A ring-shaped 100 g adjusting weight in an analytical balance must lie still while parked, and be entirely free once it has been lowered 2 mm for use. This part presses on the parked weight's top face with roughly 3 N, whatever the small errors in height. Taking that face as zero, it is held by M3 screws on two columns 38 mm either side of the weight's axis, whose tops stand at 1.2 mm, under a rigid guard plate that stops larger jumps. A spring 8.6 mm across moves through the weight's 14 mm bore and must not be touched; 3,000 a year are required.

The pressure must survive small errors in height, yet vanish within 2 mm. A soft leaf does both: 0.25 mm hard 301 strip, laser-cut and formed.

It runs from column to column, 10 mm wide, and widens to a 24 mm ring with a 14 mm hole, which leaves 2.7 mm round the moving spring. From the columns it ramps down 1.2 mm over 20 mm at each side and lies flat on the weight.

It is formed to dip 1 mm further than it sits. That preload gives about 3 N by estimate, still to be measured, and takes up the build's errors in height without any setting, provided that the screws are tightened with the weight parked. When the weight sinks 2 mm, the leaf can't follow for the whole 1 mm: clamped at both ends, it would have to be 0.17 mm longer. It is taut after a few tenths of a millimetre at most and stays behind, well over 1 mm clear.

The 3.8 mm screw holes let it settle before clamping, as its ends move apart by 0.17 mm in all when the weight presses it flatter. Once clamped, it can lose its pressure if the parked weight later sits only about a tenth of a millimetre lower, as on such flat ramps a pull of 25 N along the leaf cancels the 3 N, and the leaf hardly stretches under it; how much drift it bears is to be measured along with the force.

CAD program (OpenSCAD, mm):

```openscad
// Retainer. A soft leaf that dips onto the parked weight, drawn as it sits there.
// It is formed to dip 1 mm further, so that it presses with about 3 N.

$fn = 96;

WEIGHT_BORE = 14;
COLUMN_X = 38;
RETAINER_T = 0.25;
RAMP_X = [13, 33];
GUARD_GAP = 1.2;

BEND_R = 2 + RETAINER_T / 2;  // at the middle of the leaf's thickness
BEND_STEPS = 4;
ramp_angle = atan(GUARD_GAP / (RAMP_X[1] - RAMP_X[0]));
bend_run = BEND_R * tan(ramp_angle / 2);

// The outline of retainer and guard, from column to column.
module bridge(thickness) {
    linear_extrude(thickness)
        difference() {
            union() {
                hull()
                    for (x = [-COLUMN_X, COLUMN_X])
                        translate([x, 0]) circle(d = 10);
                circle(WEIGHT_BORE / 2 + 5);
            }
            circle(WEIGHT_BORE / 2);
            for (x = [-COLUMN_X, COLUMN_X])
                translate([x, 0]) circle(1.9);
        }
}

function reversed(points) = [for (i = [len(points) - 1 : -1 : 0]) points[i]];

// Right half of the leaf's line, raised by d along its normal.
function half(d) = concat(
    [for (i = [0 : BEND_STEPS])
        let (a = ramp_angle * i / BEND_STEPS)
        [RAMP_X[0] - bend_run + (BEND_R - d) * sin(a),
         RETAINER_T / 2 + BEND_R - (BEND_R - d) * cos(a)]],
    [for (i = [BEND_STEPS : -1 : 0])
        let (a = ramp_angle * i / BEND_STEPS)
        [RAMP_X[1] + bend_run - (BEND_R + d) * sin(a),
         RETAINER_T / 2 + GUARD_GAP - BEND_R + (BEND_R + d) * cos(a)]],
    [[COLUMN_X + 6, RETAINER_T / 2 + GUARD_GAP + d]]
);

function line(d) = concat([for (p = reversed(half(d))) [-p[0], p[1]]], half(d));

module leaf() {
    intersection() {
        rotate([90, 0, 0])
            linear_extrude(2 * WEIGHT_BORE, center = true)
                polygon(concat(line(-RETAINER_T / 2), reversed(line(RETAINER_T / 2))));
        translate([0, 0, -1]) bridge(GUARD_GAP + 2);
    }
}

leaf();
```
